- Holds a 26 mm dummy dish above the rear of a toy rover. A child turns it endlessly about the vertical, and it must stay as set and not lift out.
- Datum: the post's axis at the deck's top.
- Below: a sleeve in the deck, 6.8 mm long, 4.7 mm bore at its lower end, widening upward by 0.5° a side to a 0.25 mm chamfer at its mouth; 9.7 mm free depth in all.
- Beside: folding solar petals swing past the post, 3.5 mm from its axis.
- Above: the dish points 30° upward. Its axis crosses the post's axis 24.2 mm up, and its seat is 7.2 mm out from there.
- The dish has a 3 mm socket, 3.6 mm deep, with a flat 1.2 mm from its axis, facing sideways.
- The dish's rim reaches 42.9 mm above the deck and gets knocked.
- It should look like a slender spacecraft antenna.
- Yearly need: 60,000.

The look asks for a slender antenna and the knocks for a stout one. The post is therefore 4.5 mm thick up to 13.6 mm and narrows there, over a cone 1 mm long, to a rod of 4 mm. A rod of 2.9 mm would look finer, but the push of a finger could bend it: 40 MPa × 2.4 mm³ over a lever of 29 mm is about 3 N sideways on the rim. The 4 mm rod bears 40 MPa × 6.3 mm³ over 28 mm, about 9 N, as much as the post bears at its foot. The bead is 5.5 mm thick, so that it still shows, and clears the petals by 0.75 mm. The dish's peg alone would be the next weak place: 40 MPa × 2.1 mm³ over 15 mm is about 6 N. The arm therefore ends in a flange 6 mm wide and 1.5 mm thick, cemented to the dish's foot round the socket: 9 N × 15 mm over that ring's 18 mm³ is only about 7 MPa. A fall on the dish, or a hard push, can still bend the post.

Post, bead, slanted arm and cross block are one ABS moulding, since the dish needs no tilt joint. All of them lie in one plane, where the mould parts; only the screw's pilot needs a side core. The flanks of the arm and cross block are up to 4.2 mm deep and would scrape along the mould if they were square to that plane, so they have 1° of draft. The seats of the flange and the collar stay square, to lie flat on the dish and the sleeve; they are only 3 mm deep.

The journal is solid and ends 0.8 mm below the sleeve, so that a washer-head screw can squeeze a 1 mm O-ring there as a brake. A 2.8 mm peg, 3.2 mm long, enters the dish. Its flat fixes the dish's angle while the solvent cement sets.

The model, in OpenSCAD:

```openscad
// Antenna post. Post with its bead, slanted arm and cross block. Y is up; the origin is on the post's axis at the deck's top.

$fn = 96;
eps = 0.01;

SLIP = 0.2;  // on the diameter, for journals and for pegs that locate or are cemented
SCREW_L = 6.5;
PILOT_D = 1.75;
JOURNAL_D = 4.5;
JOURNAL_L = 6.8;
JOURNAL_DRAFT = 0.5;
COLLAR_R = 3.1;
CORD_GAP = 0.8;
SWIVEL_L = JOURNAL_L + CORD_GAP;
POST_R = 2.25;
POST_H = 13.6;
POST_ROD_R = 2;
BALL_R = 2.75;
BALL_H = 17.8;
ELBOW_H = 24.2;
POST_CONE = 1;
ARM_BLOCK = [3.8, 3, 5.8];
CROSS_BLOCK = [2.2, 6.4, 8.4];
BLOCK_DRAFT = 1;
BLOCK_CHAMFER = 0.3;
DISH_TILT = 30;
DISH_SEAT = 7.2;
DISH_PEG_D = 3;
DISH_PEG_L = 3.2;
DISH_PEG_FLAT = 1.2;
DISH_FLANGE_R = 3;  // cemented to the dish's foot
DISH_FLANGE_T = 1.5;

// A solid of revolution from [radius, height] points, about Y.
module spun(points) {
    rotate([-90, 0, 0])
        rotate_extrude()
            polygon(points);
}

// A block that tapers to either side of z = 0, with chamfers along X at its two ends.
module block(size) {
    length = size[0];
    height = size[1];
    end = size[2] / 2;
    slope = tan(BLOCK_DRAFT);
    shoulder = end - BLOCK_CHAMFER * cos(BLOCK_DRAFT);
    y_shoulder = height / 2 - shoulder * slope;
    y_end = height / 2 - end * slope - BLOCK_CHAMFER;
    reach = end + 1;  // the taper in x runs on past both ends
    x_reach = length / 2 - reach * slope;

    intersection() {
        rotate([90, 0, 90])
            linear_extrude(length + 2, center = true)
                polygon([
                    [height / 2, 0], [y_shoulder, shoulder], [y_end, end],
                    [-y_end, end], [-y_shoulder, shoulder], [-height / 2, 0],
                    [-y_shoulder, -shoulder], [-y_end, -end],
                    [y_end, -end], [y_shoulder, -shoulder]
                ]);
        rotate([90, 0, 0])
            linear_extrude(height + 2, center = true)
                polygon([
                    [length / 2, 0], [x_reach, reach], [-x_reach, reach],
                    [-length / 2, 0], [-x_reach, -reach], [x_reach, -reach]
                ]);
    }
}

// A seat for the screw, from its chamfered mouth at the journal's end.
module swivel_pilot() {
    r = PILOT_D / 2;
    lead = 0.2;
    depth = SCREW_L + 0.6;
    spun([
        [0, -SWIVEL_L - eps], [r + lead, -SWIVEL_L - eps], [r + lead, -SWIVEL_L],
        [r, lead - SWIVEL_L], [r - depth * tan(JOURNAL_DRAFT), depth - SWIVEL_L],
        [0, depth - SWIVEL_L]
    ]);
}

// Collar and solid journal. The screw seats on the journal's end, and its flange squeezes the friction ring against the sleeve.
module swivel_peg(collar) {
    r = JOURNAL_D / 2;
    root = r + JOURNAL_L * tan(JOURNAL_DRAFT);
    difference() {
        spun([
            [0, collar + 0.7], [2, collar + 0.7], [COLLAR_R, collar], [COLLAR_R, 0],
            [root + 0.25, 0], [root, -0.25], [r, -JOURNAL_L], [r, 0.2 - SWIVEL_L],
            [r - 0.2, -SWIVEL_L], [0, -SWIVEL_L]
        ]);
        swivel_pilot();
    }
}

// Peg below Y = 0 for a socket of d, with a lead-in and a flat toward +Z.
module keyed_peg(d, length, flat) {
    r = (d - SLIP) / 2;
    difference() {
        spun([[0, eps], [r, eps], [r, 0.4 - length], [r - 0.4, -length], [0, -length]]);
        translate([-5, -10, flat - SLIP / 2])
            cube([10, 20, 2]);
    }
}

module arm() {
    // Both blocks taper to either side of the mould's parting plane, z = 0
    translate([-0.6, 0, 0])
        block(ARM_BLOCK);
    translate([2.2, 0, 0])
        block(CROSS_BLOCK);

    // The bar ends inside the flange
    translate([3, 0, 0])
        rotate([0, 90, 0])
            cylinder(r = 2, h = DISH_SEAT - DISH_FLANGE_T / 2 - 3);

    translate([DISH_SEAT, 0, 0])
        rotate([0, 0, 90]) {
            // The flange's back is a cone, so that it leaves the mould freely
            spun([
                [0, 0], [DISH_FLANGE_R, 0], [DISH_FLANGE_R, DISH_FLANGE_T],
                [0, DISH_FLANGE_T + DISH_FLANGE_R]
            ]);
            keyed_peg(DISH_PEG_D, DISH_PEG_L, DISH_PEG_FLAT);
        }
}

union() {
    // The rod runs up to the elbow, so that no gap is left under the arm
    spun([
        [0, 0], [POST_R, 0], [POST_R, POST_H], [POST_ROD_R, POST_H + POST_CONE],
        [POST_ROD_R, ELBOW_H], [0, ELBOW_H]
    ]);
    swivel_peg(0.5);
    translate([0, BALL_H, 0])
        rotate([-90, 0, 0])
            sphere(BALL_R);
    translate([0, ELBOW_H, 0])
        rotate([0, 0, DISH_TILT])
            arm();
}
```
